- Guide shoe between a driving arm and the sliding half of a belt pulley. Three per pulley, 60,000 a year.
- Datum: top face of the pocket it lies in; radii are from the pulley's axis.
- Pocket: cast aluminium, open at the top and toward the axis, 12.2 mm wide at the top, out to radius 61.6 mm, with 3 mm corners and 1° of draft. Clear depth 37 mm along the side walls, but 35 mm in the middle, where a 5 mm wide rib runs along the floor from the axis side and ends at radius 57 mm.
- An M3 hole at radius 65.3 mm in the top face, on a boss of 3.7 mm radius.
- Arm: milled aluminium, 6 mm wide, radii 47 to 58 mm. It reaches 33 mm below the datum at one end of the 22 mm stroke and 11 mm at the other.
- Side force 156 N from 25 N m shared by three arms.
- Dry running, dust, up to 120 °C.

Aluminium rubbing dry on aluminium would gall, so the shoe is a wearing part in PA6, injection moulded and replaceable.

It is a channel, open toward the axis and at both ends; the arm enters from the top. The slot is 6.25 mm wide at the top, which gives the 6 mm arm 0.25 mm of play, and ends at radius 58.6 mm, clear of the arm's edge. The walls are about 2.9 mm at the top and thin toward the foot, as the outside tapers 1° to fit the pocket and the slot opens by 0.5° a side. Both drafts suit one straight pull.

A 2.5 mm tab on top carries the screw hole and stops the shoe dropping or riding up. It also lengthens the guide: at the short end of the stroke 11 + 2.5 = 13.5 mm of arm is still held. Over a contact about 8 mm wide, 156 N gives 1.4 MPa, light for nylon.

CAD program (FreeCAD, mm):

```python
"""Slider. The tab's top lies on z = 0 and its underside, on the pocket's top face (the datum), at z = -TAB_T; x is the radius from the pulley's axis less SLIDER_IN."""

import math

import FreeCAD as App
import Part
from FreeCAD import Vector

TOWER_DRAFT = 1
TOWER_SCREW_R = 65.3
TOWER_BOSS_R = 3.7
SLIDER_IN, SLIDER_OUT, SLIDER_W, SLIDER_L, SLIDER_CORNER, TAB_T = 49, 61.5, 12, 36, 3, 2.5
PAD_OUT = 58
PAD_W = 6
PAD_PLAY = 0.25

depth, screw = SLIDER_OUT - SLIDER_IN, TOWER_SCREW_R - SLIDER_IN


def outline(x_in, x_out, width, corner, z, inset=0):
    """Rectangle with its two outer corners rounded, drawn in by inset on every side."""
    x0, x1 = x_in + inset, x_out - inset
    y, r = width / 2 - inset, corner - inset
    return Part.Wire([
        Part.makeLine(Vector(x0, -y, z), Vector(x1 - r, -y, z)),
        Part.makeCircle(r, Vector(x1 - r, r - y, z), Vector(0, 0, 1), 270, 360),
        Part.makeLine(Vector(x1, r - y, z), Vector(x1, y - r, z)),
        Part.makeCircle(r, Vector(x1 - r, y - r, z), Vector(0, 0, 1), 0, 90),
        Part.makeLine(Vector(x1 - r, y, z), Vector(x0, y, z)),
        Part.makeLine(Vector(x0, y, z), Vector(x0, -y, z)),
    ])


def drafted(x_in, x_out, width, corner, top, height, draft):
    """Outline taken down from z = top, narrowing by draft degrees."""
    inset = height * math.tan(math.radians(draft))
    return Part.makeLoft(
        [
            outline(x_in, x_out, width, corner, top - height, inset),
            outline(x_in, x_out, width, corner, top),
        ],
        True,
        True,
    )


shoe = drafted(0, depth, SLIDER_W, SLIDER_CORNER, -TAB_T, SLIDER_L, TOWER_DRAFT)

tab = Part.Face(outline(0, screw + TOWER_BOSS_R, SLIDER_W, 5, -TAB_T)).extrude(Vector(0, 0, TAB_T))
tab = tab.cut(Part.makeCylinder(3.4 / 2, TAB_T + 2, Vector(screw, 0, -TAB_T - 1)))

pad_out = PAD_OUT + 0.6 - SLIDER_IN
pad = drafted(-pad_out, pad_out, PAD_W + PAD_PLAY, 0.6, 0, SLIDER_L + TAB_T, -0.5)

result = shoe.fuse(tab).cut(pad).removeSplitter()
Part.show(result)
```
